Backbone of a glue robot's upright axis, 300 a year. Datum: belt loop's middle, on the rail's seat; x up, y left, z forward.

In front:
- rail at y -35, M3 at x ±20, ±60, ±100
- idler, M4 (-123, ±13.5), 8 mm relief (-114, 0)
- its anchor, M3 (-140, ±11)
- sensor, M3 (13, 20), (6.5, 20), 8 mm lead hole (81, 20)
- stops, M3 at x -119.4 and 106.4, y -48.5 and -22.5

Behind: a NEMA 23 motor at (114, 0), pilot 38.1, M4 on a 47.14 square; and a carriage with M5 threads at x -1 ± 47, y -17 ± 36 and 4 mm dowels at x -1 ± 47, y -17. Their faces meet the back at z -9.

A slide 104 wide, centred on y -17, runs inside and reaches out forward. Both ends get closing plates. Work passes below x -165. The belt pulls 125 N.

An open channel does the job: a floor for rail and drive, two side walls, and a front left free for the slide. I extrude it in 6063, 112 mm wide. Its 3 mm walls leave 1 mm on each side of the slide.

The floor is 6 mm thick, enough for the motor's M4 threads. Under the rail it rises to a pad, which makes the M3 holes 9 mm deep. One of the screw ports for the closing plates runs lengthwise through this pad and crosses them; its 3.3 mm bore leaves at least 5.7 mm of thread, 1.9 diameters, which is enough. The pad's top is milled to a seat with a 1 mm shoulder along one flank, so the rail is straight however the profile comes from the die.

The length, 304 mm, runs from just below the belt's anchor to just above the motor's flange, and stays clear of the work. Three M4 screw ports at each end hold the closing plates. Ends, seat and all floor holes are made in one set-up, so rail, dowels and motor agree. Shallow grooves run down the outer walls.

The model, in CadQuery:

```python
"""Z housing."""

import math
import cadquery as cq

COARSE = {3: 0.5, 4: 0.7, 5: 0.8, 6: 1.0, 8: 1.25, 10: 1.5, 12: 1.75}
CLEAR = {3: 3.4, 4: 4.5, 5: 5.5, 6: 6.6, 8: 8.5}
DOWEL_D = 4
DOWEL_SLIP = 0.03
FOOT_H = 18
WALL = 3  # of the extrusions
COLUMN_H = 474
BEAM_H = 100
BEAM_Z = FOOT_H + COLUMN_H - BEAM_H / 2
Z_AXIS = dict(
    travel=(-63, 50),  # at its lower end the tip touches the table
    centres=228,
    middle=-17,
    rails=(-35,),
    rail_l=240,
    carriage_l=90,
    stop_y=-35.5,
)
FLOOR, WEB, RIB_W = -3, 6, 17
SHOULDER_W, SHOULDER_H = 2, 1  # what milling a seat leaves of the extruded pad, as the rail's datum
RAIL_W = 15
RAIL_PITCH = 40
MOTOR_PITCH = 47.14
MOTOR_PILOT = 38.1
SLED_SCREWS = [(-9, -13.5), (-9, 13.5)]
ANCHOR_X = -26
ANCHOR_PITCH = 22
END_STOP = (15.875, 34, 25.4)
END_STOP_PITCH = 26
END_STOP_SCREW_X = 3.5
BUFFER_L = 6
OVERRUN = 1
SENSOR_Y, SENSOR_BACK, SENSOR_SCREWS, GROMMET_D = 20, 28, (-9, -15.5), 8
Z_MOUNT_PITCH = (72, 94)
Z_MID = 443  # height of the Z belt loop's middle
Z_W, Z_ENDS, Z_WALL, Z_BACK = 112, (-149, 155), 34, FLOOR - WEB
Z_PORTS = [(-49, -3), (49, -3), (Z_AXIS["rails"][0] - Z_AXIS["middle"], -4.5)]
HOOD_L = 79
BOTH = (-1, 1)


def corners(pitch, at=(0, 0)):
    return [(at[0] + i * pitch[0] / 2, at[1] + j * pitch[1] / 2) for i in BOTH for j in BOTH]


def rail_spots(axis):
    count = axis["rail_l"] // RAIL_PITCH
    return [((k - (count - 1) / 2) * RAIL_PITCH, y) for y in axis["rails"] for k in range(count)]


def sensor_x(axis):
    return axis["travel"][1] - SENSOR_BACK


def stop_spots(axis):
    reach = axis["carriage_l"] / 2 + OVERRUN + BUFFER_L + END_STOP[0] / 2
    return [(end + s * reach, axis["stop_y"]) for end, s in zip(axis["travel"], BOTH)]


def drive_holes(axis, lead_x):
    """The holes that motor, tensioner, home sensor and end stops need in the floor of an axis: spots and diameter."""
    end = axis["centres"] / 2
    return dict(
        motor_pilot=([(end, 0)], MOTOR_PILOT + 0.1),  # NEMA 23
        motor=(corners((MOTOR_PITCH, MOTOR_PITCH), (end, 0)), 4),
        sled=([(x - end, y) for x, y in SLED_SCREWS], 4),
        axle_relief=([(-end, 0)], 8),
        anchor=([(ANCHOR_X - end, s * ANCHOR_PITCH / 2) for s in BOTH], 3),
        sensor=([(sensor_x(axis) + x, SENSOR_Y) for x in SENSOR_SCREWS], 3),
        sensor_lead=([(lead_x, SENSOR_Y)], GROMMET_D),
        end_stops=([(x - math.copysign(END_STOP_SCREW_X, x), y + s * END_STOP_PITCH / 2) for x, y in stop_spots(axis) for s in BOTH], 3))


def section_plane(x):
    """The (y, z) plane of the extrusion's section at x."""
    return cq.Workplane("YZ", origin=(x, Z_AXIS["middle"], 0))


def z_housing_extrusion():
    half = Z_W / 2
    length = Z_ENDS[1] - Z_ENDS[0]
    inside = half - WALL
    datum = Z_AXIS["rails"][0] - RAIL_W / 2 - Z_AXIS["middle"]  # the rail's flank against its shoulder
    pad = datum + (RAIL_W + RIB_W) / 2
    port, boss = Z_PORTS[1][0], 4
    top, diagonal = FLOOR + boss, boss * math.sqrt(0.5)

    body = (
        section_plane(Z_ENDS[0])
        .moveTo(-half, Z_BACK)
        .lineTo(half, Z_BACK)
        .lineTo(half, Z_WALL)
        .lineTo(inside, Z_WALL)
        .lineTo(inside, top)
        .lineTo(port, top)
        .threePointArc((port - diagonal, FLOOR + diagonal), (port - boss, FLOOR))
        .lineTo(pad, FLOOR)
        .lineTo(pad, 0)
        .lineTo(datum, 0)
        .lineTo(datum, SHOULDER_H)
        .lineTo(datum - SHOULDER_W, SHOULDER_H)
        .lineTo(datum - SHOULDER_W, FLOOR)
        .lineTo(boss - port, FLOOR)
        .threePointArc((diagonal - port, FLOOR + diagonal), (-port, top))
        .lineTo(-inside, top)
        .lineTo(-inside, Z_WALL)
        .lineTo(-half, Z_WALL)
        .close()
        .extrude(length)
    )
    body = (
        body.edges("|X and >Z")
        .filter(lambda e: abs(e.Center().y - Z_AXIS["middle"]) < half - WALL / 2)
        .fillet(0.5)
    )
    body = body.edges("|X and >Z and (<Y or >Y)").fillet(2)
    body = body.edges("|X and <Z").fillet(1)

    cores = section_plane(Z_ENDS[0]).pushPoints(Z_PORTS).circle((4 - COARSE[4]) / 2).extrude(length)
    grooves = (
        section_plane(Z_ENDS[0])
        .pushPoints([(s * (half + 0.7), v) for v in (5, 14, 23) for s in BOTH])
        .circle(1.5)
        .extrude(length)
    )
    return body.cut(cores).cut(grooves)


Z_LEAD_X = Z_ENDS[1] - HOOD_L + 5
Z_FLOOR_HOLES = dict(
    **drive_holes(Z_AXIS, Z_LEAD_X),
    carriage=(corners(Z_MOUNT_PITCH[::-1], (BEAM_Z - Z_MID, Z_AXIS["middle"])), CLEAR[5]),
    dowels=([(BEAM_Z - Z_MID + s * Z_MOUNT_PITCH[1] / 2, Z_AXIS["middle"]) for s in BOTH], DOWEL_D + DOWEL_SLIP))

part = z_housing_extrusion()
for spots, d in Z_FLOOR_HOLES.values():
    part = part.cut(cq.Workplane("XY", origin=(0, 0, FLOOR)).pushPoints(spots).circle(d / 2).extrude(-WEB))

# rail screws
part = part.cut(cq.Workplane("XY").pushPoints(rail_spots(Z_AXIS)).circle(1.5).extrude(Z_BACK))

# tapped ports at the bottom and top ends
for x, depth in zip(Z_ENDS, (11, -11)):
    part = part.cut(section_plane(x).pushPoints(Z_PORTS).circle(2).extrude(depth))

result = part
```
